At each end of a drone's drop box, one swinging hook holds up both floor doors and lets them fall when a servo turns it by 35°. Distances run from the end wall's outer face, along the hook's axis. The doors' rollers are 13 mm across, lie 6.5 to 11.5 mm in front of the wall, 77 mm from the axis and 10° either side of straight down, and their screw heads reach 13.7 mm. Behind the wall, a 12 mm plain bearing runs from 2 to 12 mm, and the servo's 25-tooth, 5.9 mm spline ends at 9.1 mm with an M3 thread in it. The rollers press down with 130 N in all at 2 g.

The hook must not lift the cargo as it opens. Its shoe is therefore an arc about the hook's own axis, with an inner radius of 77 + 6.5 = 83.5 mm. It covers 15° each side, so a 35° swing takes it about 5° past the farther roller.

A flat stem, 12 mm wide and 4 mm thick, runs 15 mm in front of the wall and passes the roller screws with 1.3 mm to spare. The load sits 8 mm behind the stem's middle, which bends it to about 33 MPa.

An 11.92 mm journal turns in the bearing and carries that load, so the servo gives torque only. A 3.3 mm deep spline socket meets the servo, and an M3 screw in a 14 mm recess holds the hook on.

7075-T6 is light to swing and strong. The hook is milled from flat bar, back first, and the spline is broached.

CAD program (FreeCAD, mm):

```python
"""Latch hook."""

import math
import FreeCAD as App
import Part
from FreeCAD import Vector

CLEAR = {2.5: 2.9, 3: 3.4, 4: 4.5, 5: 5.5, 6: 6.6}  # clearance holes
BOX_END_T = 2
LATCH_D = 46
LATCH_BACK = 15
LATCH_FACE = 19
LATCH_RECESS = (14, 8)
LATCH_STEM = 12
LATCH_HUB = 20
LATCH_JOURNAL = 12
LATCH_PLAY = 0.08
LATCH_BLOCK = (60, 24, 10)
LATCH_PIN_R = 77
SHOE_R = 92
SHOE_ANGLE = 15
SHOE_FROM = 6
ROLLER_D = 13
SERVO_SPACER = 10
SERVO_SPLINE, SPLINE_ROOT, SPLINE_TEETH, SPLINE_L, SPLINE_PLAY = 5.9, 5.3, 25, 3.3, 0.06  # the 25T spline of standard servos


def sin(degrees):
    return math.sin(math.radians(degrees))


def cos(degrees):
    return math.cos(math.radians(degrees))


def polar(r, degrees, z=0):
    """The point r out along a ray, at height z."""
    return Vector(r * cos(degrees), r * sin(degrees), z)


BLOCK_Z = -BOX_END_T - LATCH_BLOCK[2]
SPLINE_TOP = BLOCK_Z - SERVO_SPACER - 2.5 + 15.4
SPLINE_SEAT, LATCH_END, LATCH_SHOULDER = SPLINE_ROOT + 0.1, SPLINE_TOP - SPLINE_L, 0.5


def spline_outline(play=0, z=0):
    return [polar(((SPLINE_ROOT if k % 2 else SERVO_SPLINE) + play) / 2, 180 * k / SPLINE_TEETH, z) for k in range(2 * SPLINE_TEETH)]


def latch_shoe(bottom, top):
    """An arc about the hook's axis: it swings out from under both doors' rollers without lifting them."""
    inner = LATCH_PIN_R + ROLLER_D / 2
    left, right = -90 - SHOE_ANGLE, SHOE_ANGLE - 90
    a, b = polar(SHOE_R, left, bottom), polar(SHOE_R, right, bottom)
    c, d = polar(inner, right, bottom), polar(inner, left, bottom)
    wire = Part.Wire([
        Part.Arc(a, polar(SHOE_R, -90, bottom), b).toShape(),
        Part.LineSegment(b, c).toShape(),
        Part.Arc(c, polar(inner, -90, bottom), d).toShape(),
        Part.LineSegment(d, a).toShape(),
    ])
    shoe = Part.Face(wire).extrude(Vector(0, 0, top - bottom))
    return shoe.makeFillet(2, [e for e in shoe.Edges if e.BoundBox.ZLength > 1])


# Plate: disc, stem and shoe
thickness = LATCH_FACE - LATCH_BACK
disc = Part.makeCylinder(LATCH_D / 2, thickness, Vector(0, 0, LATCH_BACK))
stem = Part.makeBox(LATCH_STEM, SHOE_R - 2, thickness, Vector(-LATCH_STEM / 2, 2 - SHOE_R, LATCH_BACK))
plate = disc.multiFuse([stem, latch_shoe(LATCH_BACK, LATCH_FACE)]).removeSplitter()
plate = plate.makeFillet(4.2, [
    e for e in plate.Edges
    if e.BoundBox.ZLength > 1 and abs(abs(e.CenterOfMass.x) - LATCH_STEM / 2) < 0.01
])

# Journal and hub
journal = Part.makeCylinder((LATCH_JOURNAL - LATCH_PLAY) / 2, LATCH_BACK - LATCH_END, Vector(0, 0, LATCH_END))
journal = journal.makeChamfer(0.2, [e for e in journal.Edges if abs(e.CenterOfMass.z - LATCH_END) < 0.01])
hub = Part.makeCylinder(LATCH_HUB / 2, LATCH_BACK - LATCH_SHOULDER, Vector(0, 0, LATCH_SHOULDER))

hook = plate.multiFuse([latch_shoe(SHOE_FROM, LATCH_BACK), journal, hub]).removeSplitter()

# Screw hole and its recess
hook = hook.cut(Part.makeCylinder(CLEAR[3] / 2, LATCH_FACE - LATCH_END + 2, Vector(0, 0, LATCH_END - 1)))
hook = hook.cut(Part.makeCylinder(LATCH_RECESS[0] / 2, LATCH_RECESS[1] + 1, Vector(0, 0, LATCH_FACE - LATCH_RECESS[1])))

# Socket for the servo's spline, open at the journal's end
points = spline_outline(SPLINE_PLAY, LATCH_END - 1)
spline = Part.Face(Part.makePolygon(points + points[:1])).extrude(Vector(0, 0, SPLINE_L + 1))
seat = Part.makeCylinder(SPLINE_SEAT / 2, SPLINE_L + 1, Vector(0, 0, LATCH_END - 1))
hook = hook.cut(spline.fuse(seat).removeSplitter())

result = hook.removeSplitter()
Part.show(result)
```
